- Holds and turns the cutter in a driven tool, up to 6,000 rpm. Datum: the drive axis; X toward the cutter.
- Front roller bearing: bore 25, X 33 to 48, corner radius 0.6. Rear: bore 17, X -43.5 to -31.5, clamped by a lock nut M15 x 1, 8 wide.
- Between them: shim 1 mm, gear of bore 20 (X -30.5 to -18.25) on two opposed keys 6 x 4 x 12, spacer ending at X -13.25.
- Lip seal for 30 mm, X 50 to 55; fixed cover with a 50.6 bore, X 55 to 58.
- ER25 collets (8 degrees a side, mouth 25), tool shanks to 16; nut M32 x 1.5, back at X 75 when open, stroke 5. A hook spanner holds the spindle against 100 N m.
- At X 126: 3,125 N sideways, 1,500 N rearward; torque 25 N m.
- Coolant and chips in front.
- 1,000 a year.

Bending at the front bearing's shoulder decides this part: 3,125 x 78 / 1,537 mm³ = 159 MPa, before the notch. The root there gets a 0.5 mm radius, which fits under the bearing's 0.6 corner. The 16.5 mm tool bore stops at X 50, so the journal behind is nearly solid.

I choose 31CrMoV9, turned, milled, nitrided and then ground. Nitriding hardens without a quench, so the nose thread stays true. Journals and shoulders are ground between centres, with a plug in the mouth; the collet taper is then ground with the spindle running on those journals, for low runout. A plain tail would leave the grinder's rear centre no seat, so the tail's end has a 60-degree one, 5 mm across; its 2.5 mm pilot, 5 mm deep, clears the machine centre's point.

- Diameters fall from 25.015 through 24.5 and 20 to 17 and M15, so bearings, spacer, gear and shim load from the rear. The front bearing has its own shoulder; the lock nut clamps the rest against the 24.5 step.
- A 50 mm neck runs in the cover with a 0.3 mm gap; the 54 mm flange ahead of it throws off coolant.
- Four 5 mm notches in a 46 mm step take the spanner.
- The mouth is at X 85.5, with a shoulder at X 70 that stops the nut.

The part in CadQuery (millimetres):

```python
"""Spindle. Its axis is Z here: the brief's X, from the drive axis toward the cutter."""

from math import hypot, radians, tan
import cadquery as cq

TIGHT = 0.015
PUSH = 0.01
DRILL_POINT = 70
B32005 = (25, 47, 15, 15, 11.5)
B30203 = (17, 40, 13.25, 12, 11)
FRONT_SEAL = (30, 40, 5)
GEAR_FRONT = 18.25
FRONT_SHOULDER = 33
REAR_SHOULDER = -30.25
SPINDLE_SHOULDER, REAR_BACK = FRONT_SHOULDER + B32005[2], REAR_SHOULDER - B30203[2]
SHOULDER_ROOT = 0.5  # radius at the spindle's shoulder, within the front cone's corner of 0.6
SHIM = (17, 24, 1)  # DIN 988; a pack, picked to put the output gear at its mounting distance
GEAR_BORE, SPINDLE_D, OUTPUT_BACK = 20, 24.5, -REAR_BACK - B30203[3] - SHIM[2]
GEAR_KEY = (12, 6, 4)
GEAR_KEYS = (0, 180)
KEY_IN_SHAFT = 2.5
GEAR_SEAT, OUTPUT_KEY = 0.5 - OUTPUT_BACK, -(GEAR_FRONT + OUTPUT_BACK) / 2
SPACER_L = 5
SPACER_END = SPACER_L - GEAR_FRONT
MOUTH, MOUTH_D, TAPER = 85.5, 25, 8
TOOL_BORE, TOOL_FLOOR = 16.5, 50  # room for shanks to 16
TAPER_END = MOUTH - (MOUTH_D - TOOL_BORE) / 2 / tan(radians(TAPER))
NUT_FACE = 96
NUT_L = 21
NUT_BACK = NUT_FACE - NUT_L
NUT_STROKE = 5
NECK, NECK_D, SPLASH, SPLASH_D = 55.5, 50, 59.5, 54
NOTCHES, NOTCH_D, NOTCH_W, NOTCH_AT, NOTCH_FLOOR, NOSE_SHOULDER = 4, 46, 5, 21.5, 65, NUT_BACK - NUT_STROKE
TAIL_THREAD = (15, 1, REAR_BACK - 8, REAR_BACK - 0.5)
NOSE_THREAD = (32, 1.5, NOSE_SHOULDER + 2.5, MOUTH)
CENTRE_D, CENTRE_PILOT, CENTRE_DEPTH = 5, 2.5, 5  # in the tail, for grinding; the pilot clears the machine centre's point
NOTCH_TURN = 15


def cone_length(large, small, half_angle):
    return (large - small) / 2 / tan(radians(half_angle))


SPINDLE_OUT = [(TAIL_THREAD[0], TAIL_THREAD[2], 0.8), (TAIL_THREAD[0], REAR_BACK + 1), (B30203[0], REAR_BACK + 1, 0.3), (B30203[0], GEAR_SEAT),
               (GEAR_BORE - PUSH, GEAR_SEAT, 0.3), (GEAR_BORE - PUSH, SPACER_END), (SPINDLE_D, SPACER_END, 0.2), (SPINDLE_D, FRONT_SHOULDER - 1),
               (B32005[0] + TIGHT, FRONT_SHOULDER), (B32005[0] + TIGHT, SPINDLE_SHOULDER),
               (FRONT_SEAL[0] - 1, SPINDLE_SHOULDER), (FRONT_SEAL[0], SPINDLE_SHOULDER + 1.5), (FRONT_SEAL[0], NECK),
               (NECK_D, NECK, 0.3), (NECK_D, SPLASH), (SPLASH_D, SPLASH, 0.3), (SPLASH_D, NOTCH_FLOOR, 1),
               (NOTCH_D, NOTCH_FLOOR), (NOTCH_D, NOSE_SHOULDER, 1.5), (NOSE_THREAD[0], NOSE_SHOULDER), (NOSE_THREAD[0], MOUTH, 1)]
SPINDLE_IN = [(0, TOOL_FLOOR - cone_length(TOOL_BORE, 0, DRILL_POINT)), (TOOL_BORE, TOOL_FLOOR), (TOOL_BORE, TAPER_END), (MOUTH_D, MOUTH)]
SPINDLE_GROOVES = [(13.6, TAIL_THREAD[3], REAR_BACK + 1), (29.8, NOSE_SHOULDER, NOSE_THREAD[2])]
SPINDLE_CENTRE = [(CENTRE_D, TAIL_THREAD[2]), (CENTRE_PILOT, TAIL_THREAD[2] + cone_length(CENTRE_D, CENTRE_PILOT, 30)),
                  (CENTRE_PILOT, TAIL_THREAD[2] + CENTRE_DEPTH),
                  (0, TAIL_THREAD[2] + CENTRE_DEPTH + cone_length(CENTRE_PILOT, 0, DRILL_POINT))]


def chamfered(contour, inside=False):
    """The contour with its chamfers written out as points."""
    across = 10 if inside else -10
    row = [(contour[0][0] + across, contour[0][1]), *contour, (contour[-1][0] + across, contour[-1][1])]
    points = []
    for before, (d, z, *size), after in zip(row, row[1:], row[2:]):
        for other in (before, after) if size else ():
            share = size[0] / hypot((other[0] - d) / 2, other[1] - z)
            points.append((d + (other[0] - d) * share, z + (other[1] - z) * share))
        if not size:
            points.append((d, z))
    return points


def revolved(contour, inside=False):
    """The contour, closed along the axis and turned about it."""
    points = [(d / 2, z) for d, z in chamfered(contour, inside) if d]
    profile = [(0, contour[0][1]), *points, (0, contour[-1][1])]
    return cq.Workplane("XZ").polyline(profile).close().revolve(360, (0, 0, 0), (0, 1, 0))


def turned(outside, inside, grooves):
    """A round body: its outer contour, less its bore and its outer grooves."""
    body = revolved(outside).cut(revolved(inside, inside=True))
    for root, start, end in grooves:
        ring = (
            cq.Workplane("XZ")
            .moveTo(root / 2, start)
            .rect(root, end - start, centered=False)
            .revolve(360, (0, 0, 0), (0, 1, 0))
        )
        body = body.cut(ring)
    return body


spindle = turned(SPINDLE_OUT, SPINDLE_IN, SPINDLE_GROOVES)
spindle = spindle.cut(revolved(SPINDLE_CENTRE, inside=True))
spindle = (
    spindle.edges("%CIRCLE")
    .filter(lambda e: abs(e.Center().z - SPINDLE_SHOULDER) < 0.01 and e.radius() < FRONT_SEAL[0] / 2 - 1)
    .fillet(SHOULDER_ROOT)
)

keyway = (
    cq.Workplane("YZ", origin=(GEAR_BORE / 2 - KEY_IN_SHAFT, 0, OUTPUT_KEY))
    .slot2D(GEAR_KEY[0] + GEAR_KEY[1], GEAR_KEY[1], 90)
    .extrude(GEAR_KEY[2])
)
for angle in GEAR_KEYS:
    spindle = spindle.cut(keyway.rotate((0, 0, 0), (0, 0, 1), angle))

# for a hook spanner
notches = (
    cq.Workplane("XY", origin=(0, 0, NOTCH_FLOOR))
    .polarArray(NOTCH_AT + NOTCH_W, NOTCH_TURN, 360, NOTCHES)
    .slot2D(3 * NOTCH_W, NOTCH_W)
    .extrude(NOSE_SHOULDER - NOTCH_FLOOR)
)
spindle = spindle.cut(notches)

result = spindle
```
